On top of a lotion bottle we need a head that turns a stream of air into mist while the user wants it, and stops at once. There is no valve at the machine: air arrives all the time, about 2.2 L/min.

Datum: the top face of the bottle's cap, on its axis. The cap is 2 mm thick there, with a 12.3 mm hole; a slim M12 x 1 nut, 4 mm high, holds the head from below. Air comes through a pressed-in nipple with a 5.04 mm shank, 4 mm long, from the side. Liquid comes through a pressed-in metering jet from below: 3.03 mm shank, 4 mm long, 4 mm collar. That collar must pass inside the nut's 10.9 mm bore. The liquid may stand as low as 93 mm under the datum, and the bottle is otherwise airtight. Lotions are water-based. 20,000 a year.

The user's finger can be the valve. A 3 mm hole on top, countersunk to 5.5 mm for a fingertip, has 18 times the area of the spray jet, so air leaves there until it is covered.

Then the air must go through a 0.7 mm jet: 36.7 cm³/s over 0.385 mm² is 95 m/s. It blows into a 1.5 mm throat, and a 1.5 mm riser meets the throat just past the jet's end, where the stream draws liquid up. The lift is at most 99 mm, as the jet lies 6 mm above the cap. That the suction reaches this must be tested.

I turn the head from brass, which drills finely and holds pressed parts, and chrome it. It is 14.5 mm across and 12 mm high on a 7 mm M12 stem, enough for cap and nut. The metering jet's seat lies 3.1 mm off centre, which keeps its collar inside the nut. A separate 1.5 mm vent lets air into the bottle to replace the liquid.

CAD program (OpenSCAD, mm):

```openscad
// Spray head. Air enters along -x and escapes at the top until a finger sends it through the jet, whose suction lifts the liquid.

$fn = 96;

RELIEF = 1.4;
SEAT_D = 5;
SHANK_L = 4;
HEAD_D = 14.5;
HEAD_H = 12;
HEAD_THREAD = 12;
HEAD_STEM = 7;
JET_Z = 6;
FINGER_D = 3;
FINGER_SINK = 5.5;
VENT_D = 1.5;  // lets air through the head to replace the liquid
VENT_Y = -3.5;
VENT_Z = 1.5;
JET_D = 0.7;
THROAT_D = 1.5;
THROAT_X = -2.8;
RISER_D = 1.5;
RISER_X = -3.1;
FEED_SEAT = 3;

eps = 0.01;

// A blind hole from z = 0 down, with the drill's point.
module drilled(d, depth) {
    tip = -depth - 0.3 * d;
    rotate_extrude()
        polygon([[0, tip], [0.01, tip], [d / 2, -depth], [d / 2, eps], [0, eps]]);
}

r = HEAD_D / 2;

// Each place is a position and a rotation.
inlet = [[r, 0, JET_Z], [0, 90, 0]];
nozzle = [[-r, 0, JET_Z], [0, -90, 0]];
below = [[RISER_X, 0, -HEAD_STEM], [180, 0, 0]];
vent_below = [[0, VENT_Y, -HEAD_STEM], [180, 0, 0]];
vent_side = [[0, -r, VENT_Z], [90, 0, 0]];

// Place, diameter and depth of the nipple's seat, the throat, the jet, the liquid jet's seat, the riser and the vent
head_holes = [
    [inlet, SEAT_D, r - 1.9],
    [nozzle, THROAT_D, r + THROAT_X],
    [nozzle, JET_D, r - 1],
    [below, FEED_SEAT, SHANK_L + 1],
    [below, RISER_D, HEAD_STEM + JET_Z],
    [vent_below, VENT_D, HEAD_STEM + VENT_Z],
    [vent_side, VENT_D, r + VENT_Y],
];

module stem() {
    chamfer = RELIEF / 2;
    rotate_extrude()
        polygon([
            [0, -HEAD_STEM],
            [HEAD_THREAD / 2 - chamfer, -HEAD_STEM],
            [HEAD_THREAD / 2, -HEAD_STEM + chamfer],
            [HEAD_THREAD / 2, eps],
            [0, eps],
        ]);
}

module head_body() {
    fillet = 0.8;
    rotate_extrude()
        hull() {
            square([r, HEAD_H - fillet]);
            square([r - fillet, HEAD_H]);
            translate([r - fillet, HEAD_H - fillet])
                circle(r = fillet);
        }
}

module finger_hole() {
    depth = HEAD_H - JET_Z + 1.5;
    sink = FINGER_SINK / 2;  // radius and depth of the 90 degree countersink
    translate([0, 0, HEAD_H - depth])
        cylinder(h = depth + eps, d = FINGER_D);
    translate([0, 0, HEAD_H - sink])
        cylinder(h = sink + eps, r1 = 0, r2 = sink + eps);
}

module head() {
    difference() {
        union() {
            head_body();
            stem();
        }
        finger_hole();
        for (hole = head_holes)
            translate(hole[0][0])
                rotate(hole[0][1])
                    drilled(hole[1], hole[2]);
    }
}

head();
```
